A brushed motor that drives a robot's two cleaning rollers needs a pinion on its shaft. The shaft is 2.3 mm steel, with a knurl that stands 0.015 mm larger, and ends 11.9 mm from the gear case's outer face. The mating acetal gear has 46 teeth of module 0.5 with a profile shift of −0.3, at a centre distance of 13.94 mm. Its teeth lie from 2.95 to 6.95 mm from that face, and the case's inner wall is at 2.4 mm. The motor turns at up to 10,500 rpm, gives 45 mN m at stall and runs warm. 50,000 pinions a year.

Ten teeth give a first step of 4.6 : 1 and suit the centre distance, which is 0.06 mm under the nominal 14 mm. A profile shift of +0.3 balances the gear's −0.3 and thickens the roots, which so few teeth would otherwise undercut more deeply.

The root circle is 4.05 mm, so only 0.9 mm of wall is left round the bore. A plastic pinion that thin would creep and lose its grip on a warm shaft. Free-cutting brass holds the press fit and is quickly turned and hobbed. The plain 2.3 mm bore grips the knurl, with no key or screw.

At stall the teeth carry 45/2.5 = 18 N, or 18/(4 × 0.5 × 0.3) = 30 N/mm², which is little for brass. A length of 5 mm covers the gear's 4 mm with some to spare at both ends.

The part in build123d (millimetres):

```python
"""Roller pinion. z = 0 at its end toward the motor, which stands 2.7 mm from the gear case's outer face; z points away from the motor."""

import math
from build123d import *

DRAFT = 0.6
PINION = (0.5, 10, 0.3)
PINION_L = 5
LARGE_SHAFT = 2.3


def lean(height, angle=DRAFT):
    return height * math.tan(math.radians(angle))


def step(point, length, angle):
    return point[0] + length * math.cos(math.radians(angle)), point[1] + length * math.sin(math.radians(angle))


def upward(edges):
    face = Face(Wire(edges))
    return face if face.normal_at().Z > 0 else -face


def outline(*corners):
    """A polygon; a third number rounds that corner."""
    points, ends = [Vector(c[0], c[1]) for c in corners], []
    for k, corner in enumerate(corners):
        p, r = points[k], corner[2] if len(corner) > 2 else 0
        u, v = (points[k - 1] - p).normalized(), (points[(k + 1) % len(points)] - p).normalized()
        half = math.radians(u.get_angle(v)) / 2
        ends.append((p + u * (r / math.tan(half)), p + (u + v).normalized() * (r / math.sin(half) - r), p + v * (r / math.tan(half))) if r > 0 else (p, None, p))
    edges = []
    for (first, mid, last), following in zip(ends, ends[1:] + ends[:1]):
        if mid is not None:
            edges.append(Edge.make_three_point_arc(first, mid, last))
        if (following[0] - last).length > 1e-6:
            edges.append(Edge.make_line(last, following[0]))
    return upward(edges)


def teeth(gear):
    """Involute teeth of 20 degrees, one of them on +x; the larger wheel of a pair gives most of the backlash."""
    m, z, shift = gear
    pressure, backlash = math.radians(20), 0.03 if shift > 0 else 0.09
    base, root, tip = m * z / 2 * math.cos(pressure), m * (z / 2 + shift - 1.25), m * (z / 2 + shift + 1)
    involute = lambda a: math.tan(a) - a
    half = lambda r: math.degrees((math.pi / 2 + 2 * shift * math.tan(pressure) - backlash / m) / z + involute(pressure) - involute(math.acos(min(base / r, 1))))
    start, edges = max(base, root), []
    for k in range(z):
        at = lambda r, side, k=k: step((0, 0), r, 360 * k / z + side * half(r))
        radii = start, (start + tip) / 2, tip
        edges += [Edge.make_three_point_arc(*(at(r, -1) for r in radii)), Edge.make_line(at(tip, -1), at(tip, 1)),
                  Edge.make_three_point_arc(*(at(r, 1) for r in radii[::-1]))]
        if start - root > 0.3:
            edges += [Edge.make_line(at(start, 1), at(root, 1)), Edge.make_line(at(root, 1), at(root, -1, k + 1)), Edge.make_line(at(root, -1, k + 1), at(start, -1, k + 1))]
        elif start > root:
            edges.append(Edge.make_three_point_arc(at(start, 1), step((0, 0), root, 360 * (k + 0.5) / z), at(start, -1, k + 1)))
        else:
            edges.append(Edge.make_line(at(root, 1), at(root, -1, k + 1)))
    return upward(edges)


def prism(face, z0, z1, draft=DRAFT):
    """A sketch drawn from z0 to z1, narrowing toward z1."""
    solid = Solid.extrude(Pos(0, 0, z0) * face, (0, 0, z1 - z0))
    if not draft:
        return solid
    sides = [f for f in solid.faces() if f.bounding_box().size.Z > abs(z1 - z0) / 2]
    return solid.draft(sides, Plane((0, 0, z0), z_dir=(0, 0, math.copysign(1, z1 - z0))), draft)


def turned(*profile, at=(0, 0)):
    """A half section (r, z) turned about an upright axis."""
    return Pos(*at) * Solid.revolve(Location(Plane.XZ) * outline(*profile), 360, Axis.Z)


def cone(d, z0, z1, at=(0, 0), draft=DRAFT):
    return turned((0, z0), (d / 2, z0), (d / 2 - lean(abs(z1 - z0), draft), z1), (0, z1), at=at)


def bore(d, z0, z1, at=(0, 0), lead=0.4):
    """A straight hole with a lead-in at z0."""
    return turned((0, z0), (d / 2 + lead, z0), (d / 2, z0 + math.copysign(lead, z1 - z0)), (d / 2, z1), (0, z1), at=at) if lead else cone(d, z0, z1, at, 0)


def pad(faces, z0, z1, draft=DRAFT, mode=Mode.ADD):
    add([prism(face, z0, z1, draft) for face in (faces if isinstance(faces, list) else [faces])], mode=mode)


def holes(points, d, z0, z1, lead=0.4):
    add([bore(d, z0, z1, at, lead) for at in points], mode=Mode.SUBTRACT)


shaft = LARGE_SHAFT

with BuildPart() as gear:
    pad(teeth(PINION), 0, PINION_L, 0)
    holes([(0, 0)], shaft, 0, PINION_L, 0)

result = gear.part
```
